400,000 a year: four small drive wheels per toy robot, two on each foot's axle.

Measure from the middle of the foot along the axle. The axle is a steel hexagon, 2.5 mm across flats, and ends 19.2 mm out. On its wider side the gearbox ends 13.4 mm out, and a stop on the foot's shell begins at 20.4 mm, so the wheel lives between them. The tyre reaches the floor through a window in the sole, whose edge is 20 mm out.

It carries a soft tyre, 24 mm outside, 19.5 mm bore and 4.4 mm wide, which must be stretched to grip and must not creep toward the gearbox. The tyre is pushed on from the outer side.

Each wheel bears about 1.1 N. The tyres slip at 22 mN m for the pair, but a jammed wheel can see the motor's whole stall, 70 mN m. No play is wanted on the axle, and no loose fasteners. Indoor floors, with dust and hair.

The hexagon already carries the torque, so the wheel can simply be pressed on. I mould it in ABS with a bore of 2.46 mm across flats, 0.04 mm under the axle, and a cone on the inner side to lead the axle in.

A jam puts 70 N mm into the hub. At 6.1 mm across, its shear is 16 × 70 / (π × 6.1³) = 1.6 MPa, which is little for ABS.

The press loads the hub far more. It stretches the bore by 0.04 / 2.46 = 1.6 %, which in a hub this thick gives about 0.8 × 2200 × 0.016 = 28 MPa round the bore, and more in its sharp corners. ABS yields at about 40 MPa, so the hub bears the pressing, but a stretch that lasts can craze it, and sooner with grease. Keep grease off the hub, and leave the first wheels on their axles, warm, for some weeks and look for cracks before the mould is passed.

The rim is 20 mm across and stretches the tyre's bore by 0.5 mm. A 22 mm flange on the inner side stops the tyre from creeping toward the gearbox. The whole wheel is 5.3 mm wide and ends flush with the axle, which leaves 0.5 mm to the gearbox and 0.8 mm to the edge of the sole's window.

A solid wheel would cool slowly and sink. A pocket from the outer side leaves a 1.6 mm web and a rim of about 1.5 mm.

CAD program (CadQuery, mm):

```python
"""Wheel. z runs outward along the axle from the wheel's inner face, which lies 13.9 mm from the middle of the foot."""

import math
import cadquery as cq

TAPER = math.tan(math.radians(0.75))  # draft of the hub
WHEEL_D = 24
TYRE_T = 2
WHEEL_W = 5.3
AXLE_AF = 2.5


def turned(profile):
    """A round solid about z; the profile is (diameter, level)."""
    points = [(d / 2, level) for d, level in profile]
    return cq.Workplane("XZ").polyline(points).close().revolve(360, (0, 0), (0, 1))


def hub_d(level):
    """The drafted hub's diameter at a level."""
    return 6 + 2 * TAPER * (WHEEL_W + 2 - level)


def hexagon(across_flats, start, end):
    return (
        cq.Workplane("XY", origin=(0, 0, start))
        .polygon(6, across_flats / math.cos(math.radians(30)))
        .extrude(end - start)
    )


def make_wheel():
    rim = WHEEL_D - 2 * TYRE_T
    wheel = turned([(0, 0), (rim + 2, 0), (rim + 2, 0.9), (rim + 0.08, 0.9), (rim, WHEEL_W - 0.3), (rim - 0.6, WHEEL_W), (0, WHEEL_W)])
    recess = turned([(hub_d(1.6), 1.6), (rim - 3.2, 1.6), (rim - 3, WHEEL_W + 1), (hub_d(WHEEL_W + 1), WHEEL_W + 1)])
    lead_in = turned([(0, -0.1), (AXLE_AF + 1.2, -0.1), (AXLE_AF - 0.1, 0.6), (0, 0.6)])
    return wheel.cut(recess).cut(hexagon(AXLE_AF - 0.04, -1, WHEEL_W + 1)).cut(lead_in)


result = make_wheel()
```
